- Keeps the heat of a small turbine's hot end off the plastic cowl beside it and the fuel and electrical units ahead and below. x runs aft; heights count from the top edges of two frame plates, 90 mm apart inside.
- A bar between the plates, flush with their tops, has two M4 threads at x = 420, 45 mm apart.
- Engine: axis 66 mm up, hot from x = 339 to 523, 114 mm across, with a rib of 120 mm.
- Above, 70 mm from the centre: the exhaust pipes cross at x = 477, about 129 mm up, and the cowl's inside comes down to about 119 mm at x = 528.
- 30 a year; mass counts.

The heat goes sideways and down, and the top must stay open for the exhausts, so the shield is a channel: a floor on the frame plates and a wall on each side.

It carries nothing but itself. I take 304 stainless, 0.46 mm thick, which stands the heat, and laser cutting and two folds with a 1 mm inside radius make it without tooling.

It runs from x = 335 to 528, a few millimetres past the hot length at both ends. The walls stand 140 mm apart inside, which leaves 10 mm of air beside the engine's rib and 13 mm elsewhere. Under the rib 5.5 mm remains.

The walls are 125 mm high up to x = 470, then fall to 114 mm at the rear. That keeps them about 5 mm under the exhaust pipes and the sloping cowl. Two 4.5 mm holes in one row fix the floor, so it can grow fore and aft.

The model, in build123d:

```python
"""Heat shield."""

from build123d import *

CLEAR = {3: 3.4, 4: 4.5, 5: 5.5, 6: 6.6, 8: 8.4}
TAIL_Y = 45
SHIELD_EDGE, SHIELD_Y, SHIELD_T, SHIELD_R = ((335, 125), (470, 125), (528, 114)), 70, 0.46, 1  # x and height along its walls
SHIELD_BAR_X = 420
X = Vector(1, 0, 0)
Z = Vector(0, 0, 1)
TOP = (Align.CENTER, Align.CENTER, Align.MAX)


def rounded(points, r=0, plane=Plane.XY):
    """A polygon with round corners, as a sketch on that plane."""
    with BuildSketch(plane) as outline:
        with BuildLine():
            Polyline(*points, close=True)
        make_face()
        if r:
            fillet(outline.vertices(), r)
    return outline.sketch


def drill(spots, axis, d, depth, lead=0.0):
    """Holes that go in against axis from those spots."""
    with Locations(*[Plane(Vector(p), z_dir=axis) for p in spots]):
        Cylinder(d / 2, depth, align=TOP, mode=Mode.SUBTRACT)
        if lead:
            Cone(d / 2, d / 2 + lead, lead, align=TOP, mode=Mode.SUBTRACT)


def across(outline, mode):
    extrude(outline, 260, both=True, mode=mode)


def channel(x0, x1, half, heights, t, r):
    """Adds a sheet with both long edges bent up; half is its inside half width, and its underside is z = 0."""
    with BuildSketch(Plane.YZ.offset(x0)) as profile:
        with Locations((0, 200)):
            RectangleRounded(2 * (half + t), 400, r + t)
            RectangleRounded(2 * half, 400 - 2 * t, r, mode=Mode.SUBTRACT)
    extrude(profile.sketch, x1 - x0, dir=X)
    across(rounded([(x0, -1), (x1, -1), *[(x, h) for x, h in heights[::-1]]], plane=Plane.XZ), Mode.INTERSECT)


with BuildPart() as shield:
    channel(SHIELD_EDGE[0][0], SHIELD_EDGE[-1][0], SHIELD_Y, SHIELD_EDGE, SHIELD_T, SHIELD_R)
    drill([(SHIELD_BAR_X, s * TAIL_Y / 2, SHIELD_T) for s in (-1, 1)], Z, CLEAR[4], SHIELD_T)

result = shield.part
```
